This arm holds the top of the left front kingpin (left as seen from the front) on a 1 kg model car, and hinges on a pin that runs lengthwise. Take the middle of that 2 mm hinge pin as the datum. The pin passes through a fixed tower 18 mm long and 6 mm wide, and its clips leave 30.3 mm between them. The kingpin, 2.97 mm thick and upright, stands 26 mm outboard and 9.5 mm to the rear. A clip sits on it 9 mm above the datum, and a 6.6 mm coil spring presses up from below at 5 mm above the datum, with up to 3.3 N; a bush on the kingpin stops at the same height. The wheel's overhang adds about 4 N across the car. We need one a year, for dry indoor use.

The arm must reach round the tower and keep the kingpin upright under a few newtons. For a single piece with a rising, forked shape I print it in nylon powder, then ream the kingpin's eye to 3.03 mm and the hinge bores to 2.03 mm, because printed holes are too rough to turn on.

Two barrels, 5.8 mm long, straddle the tower with 0.2 mm free on each side. From them two struts meet 10 mm inboard of the eye's centre. The front strut first runs 6 mm straight outward, since a direct line from its barrel would cut through the tower's corner. The struts are 3.6 mm square: 4 N on 13 mm² is only 0.3 MPa. The load's line passes up to 2.6 mm beside the rear strut, which takes most of it, and 2.2 mm below, so it also bends: 4 N x 4.8 mm on a section modulus of 7.8 mm³ adds 2.5 MPa. Printed nylon bears over 40 MPa, so handling sets their size, not load. They climb 7 mm to the eye, which is 8 mm across and 4 mm high. Its flat underside seats the spring and its top meets the clip.

The part in FreeCAD (millimetres):

```python
"""Left upper arm, in the car's axes: x across, y to the rear, z up. The middle of its hinge pin, the brief's datum, is at (-28, -15.5, 33)."""

import FreeCAD as App
import Part
from FreeCAD import Vector

SIDES = (-1, 1)  # the front barrel (-y) and the rear one (+y)
LEAD_IN = 0.3
KINGPIN_X = 54
KINGPIN_Y = -6
KINGPIN_BORE = 3.03
EYE_D = 8
UPPER_EYE_Z = 38
UPPER_EYE_TOP = 42
HINGE_X = 28
HINGE_Y = -15.5
HINGE_Z = 33
HINGE_L = 30
TOWER_W = 6
TOWER_L = 18
BARREL_D = 6
HINGE_BORE, WISHBONE_TIP_X, WISHBONE_W = 2.03, 44, 3.6


def lead_in(bore, mouth, out):
    """The chamfer of a bore's mouth, to cut away; out is the unit vector out of the bore."""
    return Part.makeCone(bore / 2, bore / 2 + LEAD_IN, LEAD_IN, mouth - out * LEAD_IN, out)


def slot(a, b, width, height):
    """An upright bar from a to b with round ends."""
    along = (b - a).normalize() * (width / 2)
    side = Vector(-along.y, along.x, 0)
    outline = Part.Wire([
        Part.LineSegment(a - side, b - side).toShape(),
        Part.Arc(b - side, b + along, b + side).toShape(),
        Part.LineSegment(b + side, a + side).toShape(),
        Part.Arc(a + side, a - along, a - side).toShape(),
    ])
    return Part.Face(outline).extrude(Vector(0, 0, height))


def make_right_upper_arm():
    barrel_l = (HINGE_L - TOWER_L) / 2 - 0.2
    barrels = [HINGE_Y + s * (HINGE_L - barrel_l) / 2 for s in SIDES]

    base_z = HINGE_Z - WISHBONE_W
    front, rear = [Vector(HINGE_X, y, base_z) for y in barrels]
    knee = Vector(HINGE_X + TOWER_W, barrels[0], base_z)
    tip = Vector(WISHBONE_TIP_X, KINGPIN_Y, base_z)
    kingpin = Vector(KINGPIN_X, KINGPIN_Y, base_z)
    bars = [slot(a, b, WISHBONE_W, UPPER_EYE_TOP - base_z)
            for a, b in ((front, knee), (knee, tip), (rear, tip), (tip, kingpin))]
    plan = bars[0].multiFuse(bars[1:]).removeSplitter()

    low, high, half = HINGE_Z, (UPPER_EYE_Z + UPPER_EYE_TOP) / 2, WISHBONE_W / 2
    profile = Part.makePolygon([
        Vector(HINGE_X, 0, low - half),
        Vector(KINGPIN_X - EYE_D, 0, high - half),
        Vector(KINGPIN_X, 0, high - half),
        Vector(KINGPIN_X, 0, high + half),
        Vector(KINGPIN_X - EYE_D, 0, high + half),
        Vector(HINGE_X, 0, low + half),
        Vector(HINGE_X, 0, low - half),
    ])
    arm = plan.common(Part.Face(profile).extrude(Vector(0, -(HINGE_L + WISHBONE_W), 0)))

    up = Vector(0, 0, 1)
    eye = Vector(KINGPIN_X, KINGPIN_Y, UPPER_EYE_Z)
    eye_h = UPPER_EYE_TOP - UPPER_EYE_Z
    adds = [Part.makeCylinder(EYE_D / 2, eye_h, eye)]
    cuts = [
        Part.makeCylinder(KINGPIN_BORE / 2, eye_h, eye),
        lead_in(KINGPIN_BORE, eye + up * eye_h, up),
    ]

    for y in barrels:
        middle = Vector(HINGE_X, y, HINGE_Z)
        rearward = Vector(0, 1, 0)
        start = middle - rearward * (barrel_l / 2)
        adds.append(Part.makeCylinder(BARREL_D / 2, barrel_l, start, rearward))
        cuts.append(Part.makeCylinder(HINGE_BORE / 2, barrel_l, start, rearward))
        for s in SIDES:
            out = rearward * s
            cuts.append(lead_in(HINGE_BORE, middle + out * (barrel_l / 2), out))

    arm = arm.multiFuse(adds).removeSplitter()
    for tool in cuts:
        arm = arm.cut(tool)
    return arm.removeSplitter()


right = make_right_upper_arm()

result = right.mirror(Vector(0, 0, 0), Vector(1, 0, 0))
Part.show(result)
```
